An air distributor sits on the back of a therapy glove, and something inside the cloth must spread its pull so that it doesn't tear out. The distributor has two PA6 studs of 2.4 mm, 18 mm apart across the hand, which pass through 1.5 mm of cloth and are melted to heads 4.4 mm wide and 1 mm deep. A fleece pad of 30 x 15 mm has to cover the piece completely, since skin lies right behind it; a snagged hose can lift the distributor with up to 20 N before it unplugs, and 20,000 gloves are made a year, with one in each.

The piece is a thin washer plate for two studs. It is 28 x 13 mm, which leaves 1 mm of fleece beyond every edge, and its corners are rounded at 3 mm so that they don't press into the hand.

The stud heads need 1 mm of depth and must end flush. A plate of 1.5 mm takes a 90° countersink of 4.5 mm and still has 0.5 mm of straight hole, 2.5 mm wide, under it.

The two studs pull with 10 N each, and the cloth presses back along the whole length. The greatest moment is about 20 N mm, in the middle between the holes: 20 / (13 x 1.5² / 6) = 4 MPa. PA6 carries that easily. It melts at about 220 °C, just as the studs do, so the staking tool must be no wider than their 4.4 mm heads and keep off the plate. Moulding forms the countersinks and a slight curve of 60 mm radius across the width in one shot.

The part in CadQuery (millimetres):

```python
"""Manifold tab."""

import cadquery as cq

SOLE_W = 13
STUD_D = 2.4
STUD_PLAY = 0.1
STUD_HEAD_D = 4.4
TAB_T = 1.5
TAB_CORNER = 3
MANIFOLD_STUDS, MANIFOLD_TAB, MANIFOLD_TAB_R = (-9, 9), (14, 14), 60  # the distributor's two studs pass through the cloth and are staked into this plate


def saddle(lengths, width, radius, thickness):
    """A plate with round corners that is curved across; its origin is on its crown."""
    outline = (
        cq.Workplane("XY")
        .center((lengths[1] - lengths[0]) / 2, 0)
        .rect(sum(lengths), width)
        .extrude(-radius)
        .edges("|Z")
        .fillet(TAB_CORNER)
    )
    return (
        cq.Workplane("YZ", origin=(-lengths[0], 0, -radius))
        .circle(radius)
        .circle(radius - thickness)
        .extrude(sum(lengths))
        .intersect(outline)
    )


hole_r = (STUD_D + STUD_PLAY) / 2
head_r = (STUD_HEAD_D + STUD_PLAY) / 2

# 90 degree countersink, open downwards
stud_hole = (
    cq.Workplane("XZ")
    .polyline([
        (0, -3 * TAB_T),
        (head_r, -3 * TAB_T),
        (head_r, -TAB_T),
        (hole_r, -TAB_T + head_r - hole_r),
        (hole_r, TAB_T),
        (0, TAB_T),
    ])
    .close()
    .revolve(360, (0, 0, 0), (0, 1, 0))
)

plate = saddle(MANIFOLD_TAB, SOLE_W, MANIFOLD_TAB_R, TAB_T)
for x in MANIFOLD_STUDS:
    plate = plate.cut(stud_hole.translate((x, 0, 0)))

result = plate
```
